This is the left side member of a benchtop robot's base. It ties two end plates together, 662 mm apart, and carries a bridge upright. Measure from its rear end, outer face and underside.

- End plates: 7 mm holes, 11 in from the outer face, 40 and 72 up.
- Upright, on the outer face: M6 bolts at 14 and 82 along, 20 and 95 up; 5 mm dowels at 36 along, 40 up, and 84 along, 72 up.
- A 1.5 mm deck sheet starts 20.5 in and lies flush with the top, 110 up.
- A 2 mm floor sheet below has M4 screws 36 in, at 91, 251, 411 and 571 along.
- Rubber feet with M8 studs: 42 in, at 41 and 621 along. Each may carry 500 N when the machine rocks.
- A presenter plate on top is held by M6 screws 10 in and must slide lengthwise.
- 300 a year.

The slots, deck ledge and floor flange run the full length, so one section can provide them all. I extrude it in 6063-T6, saw it to 662 mm and anodise it.

Three T-slots with 6.4 mm mouths take M6 nuts. The two in the outer face, 20 and 95 up, hold the upright; the one on top lets the presenter plate slide. Two screw ports are extruded at the M6 core size, so the ends only need tapping, 17 deep. The dowel holes are 6 deep and enter the solid webs round those ports.

A ledge at 108.5 puts the deck sheet flush. At the bottom an 8 mm flange reaches 50 in and takes the feet and floor screws. A foot stands 22 mm from the wall: 500 N x 22 mm over about 52 mm of flange gives 20 MPa in the flange, which is low for this alloy. The 3 mm walls that the flange joins are harder pressed: 500 N x 23.5 mm, to the middle of the inner wall, would put 151 MPa in the bottom wall over the same 52 mm if it took the whole moment alone. The inner wall shares it, and the alloy yields at 170 MPa or more, so the foot holds, but with little to spare for a heavier load. Hollow cells between the slots save weight.

The model, in CadQuery:

```python
"""Left base side.

x runs forward from mid-length, so the rear end lies at x = -331; y runs inward from the outer face and z up from the underside.
FOOT_PINS are in the machine's coordinates.
"""

import math
import cadquery as cq

SIDES = (-1, 1)
LEAD_IN = 0.5
BASE_W, BASE_L, BASE_H, BASE_Z = 744, 662, 110, 20
BASE_REAR = -96
BASE_MID = BASE_REAR + BASE_L / 2
SHEET = 1.5
SIDE_W, SIDE_SLOTS, TOP_SLOT = 20, (20, 95), 10
SIDE_PORT_IN, SIDE_PORTS = 11, (40, 72)
SLOT_MOUTH, SLOT_W, SLOT_LIP, SLOT_DEPTH = 6.4, 11.4, 2, 7  # for M6 T-nuts
FEET = [(-290, 42), (290, 42)]
FLOOR_SCREWS = [(x, 36) for x in (-240, -80, 80, 240)]
FOOT_PINS = [(x, BASE_Z + z) for x, z in zip((-60, -12), SIDE_PORTS)]
PORT_CORE = 5  # M6 tap's core size


def rear_end():
    """The section's plane (y, z) at the rear end."""
    return cq.Workplane("YZ", origin=(-BASE_L / 2, 0, 0))


def prism(corners):
    """Extrudes corners (y, z) over the full length."""
    return rear_end().polyline(corners).close().extrude(BASE_L)


def mirrored(corners):
    """The corners of a right half, then those of the left."""
    return corners + [(-u, v) for u, v in corners[::-1]]


def frame(us, vs):
    return [(us[0], vs[0]), (us[1], vs[0]), (us[1], vs[1]), (us[0], vs[1])]


def screw_port(u, v, toward, reach):
    """An extruded port at the tap's core size, open by 60 degrees."""
    half = reach * math.tan(math.pi / 6)
    return (
        rear_end()
        .center(u, v)
        .circle(PORT_CORE / 2)
        .extrude(BASE_L)
        .polyline([(0, 0), (-half, toward * reach), (half, toward * reach)])
        .close()
        .extrude(BASE_L)
    )


# Three T-slots, two screw ports, a ledge for the deck and a flange for the feet
ledge = BASE_H - SHEET
side = prism([(0, 0), (50, 0), (50, 8), (SIDE_W, 8), (SIDE_W, ledge - 4), (32, ledge - 4), (32, ledge),
              (SIDE_W, ledge), (SIDE_W, BASE_H), (0, BASE_H)])
for y, z, radius in [(0, 0, 1), (50, 8, 1), (SIDE_W, 8, 2), (SIDE_W, ledge - 4, 1), (32, ledge - 4, 1), (0, BASE_H, 1.5)]:
    side = side.edges(cq.selectors.NearestToPointSelector((0, y, z))).fillet(radius)

t_slot = prism(mirrored([(SLOT_MOUTH / 2, 1), (SLOT_MOUTH / 2, -SLOT_LIP), (SLOT_W / 2, -SLOT_LIP), (SLOT_W / 2, -SLOT_DEPTH)]))
side = side.cut(t_slot.translate((0, TOP_SLOT, BASE_H)))
for z in SIDE_SLOTS:
    side = side.cut(t_slot.rotate((0, 0, 0), (1, 0, 0), 90).translate((0, 0, z)))

for cell in ([(3, 3), (17, 3), (17, 34.5), (3, 34.5), (3, 28.5), (10, 28.5), (10, 11.5), (3, 11.5)], frame((3, 17), (45.5, 66.5)),
             [(3, 77.5), (17, 77.5), (17, 100), (10, 100), (10, 86.5), (3, 86.5)]):
    side = side.cut(prism(cell).edges("|X").fillet(1))

for z, toward in zip(SIDE_PORTS, (1, -1)):
    side = side.cut(screw_port(SIDE_PORT_IN, z, toward, 6))

# Threads in the ends
for s in SIDES:
    side = (
        side.copyWorkplane(cq.Workplane("YZ", origin=(s * BASE_L / 2, 0, 0)))
        .pushPoints([(SIDE_PORT_IN, z) for z in SIDE_PORTS])
        .circle(6 / 2)
        .cutBlind(-s * 17)
    )

# Threads for the feet and the floor
side = side.copyWorkplane(cq.Workplane("XY")).pushPoints(FEET).circle(8 / 2).cutBlind(8)
side = side.copyWorkplane(cq.Workplane("XY")).pushPoints(FLOOR_SCREWS).circle(4 / 2).cutBlind(8)

# H7 seats with their lead-in
side = (
    side.copyWorkplane(cq.Workplane("XZ"))
    .pushPoints([(x - BASE_MID, z - BASE_Z) for x, z in FOOT_PINS])
    .cskHole(5, 5 + 2 * LEAD_IN, 90, depth=6)
)

result = side
```
